This pin is the pivot of one jaw in a hand-held bolt cutter, and also holds the two side plates at their distance.

- Jaw: 5.5 mm thick, with a 7.5 mm reamed bore. It turns 9.6° at every cut and must stay free, with as little radial play as it can run with, since play opens the cutting edges.
- Plates: one on each face of the jaw, 3 mm thick, with 6 mm holes.
- Leave the jaw 0.1 mm of end play, whatever force closes the joint.
- Stalled cut: 10 kN across the pin from the jaw, taken half by each plate.
- Nothing may stand more than 2.4 mm above the plates.
- Never dismantled; wet outdoor use.
- Two per tool, 200,000 a year.

End play must not depend on how hard the joint is closed, so the pin has a shoulder at each end. The 5.6 mm shank is 0.1 mm longer than the jaw is thick, and the plates seat on its ends.

The shank is ground to 7.47 mm, for 0.03 mm of play in the bore. A 6 mm tenon passes through each plate and is spun into a domed head 7.6 mm across and 2 mm high, within the room allowed.

The tenons are the weakest section: 10,000 / (2 × 28.3) = 177 MPa in shear. Cold-headed 23MnB4, left unhardened, carries this with a shear yield of about 240 MPa and is still soft enough to spin over. Heading from wire wastes little steel at this quantity. Nickel plating protects the exposed heads.

CAD program (FreeCAD, mm):

```python
"""Jaw rivet."""

import math

import FreeCAD as App
import Part
from FreeCAD import Vector

JAW_HOLE, PLATE_HOLE = 7.5, 6
JAW_PLAY, END_PLAY = 0.03, 0.1  # off the rivets' shanks, and along them
JAW_T = 5.5
PLATE_T = 3

shank, length, tenon = JAW_HOLE - JAW_PLAY, JAW_T + END_PLAY, PLATE_HOLE
across, rim, high = 7.6, 0.4, 2
pin = Part.makeCylinder(shank / 2, length, Vector(0, 0, -length / 2))
face = length / 2 + PLATE_T

# the domed crown is square to the axis at its top
rise = high - rim
radius = ((across / 2) ** 2 + rise**2) / (2 * rise)
half = math.atan2(rise, across / 2)
crown = face + high
outline = Part.makePolygon([
    Vector(0, 0, crown),
    Vector(0, 0, 0),
    Vector(tenon / 2, 0, 0),
    Vector(tenon / 2, 0, face),
    Vector(across / 2, 0, face),
    Vector(across / 2, 0, face + rim),
])
dome = Part.Arc(
    Vector(across / 2, 0, face + rim),
    Vector(radius * math.sin(half), 0, crown - radius * (1 - math.cos(half))),
    Vector(0, 0, crown),
).toShape()
profile = Part.Face(Part.Wire(outline.Edges + [dome]))
head = profile.revolve(Vector(0, 0, 0), Vector(0, 0, 1), 360)
pin = pin.multiFuse([head, head.rotated(Vector(0, 0, 0), Vector(1, 0, 0), 180)])

result = pin
Part.show(result)
```
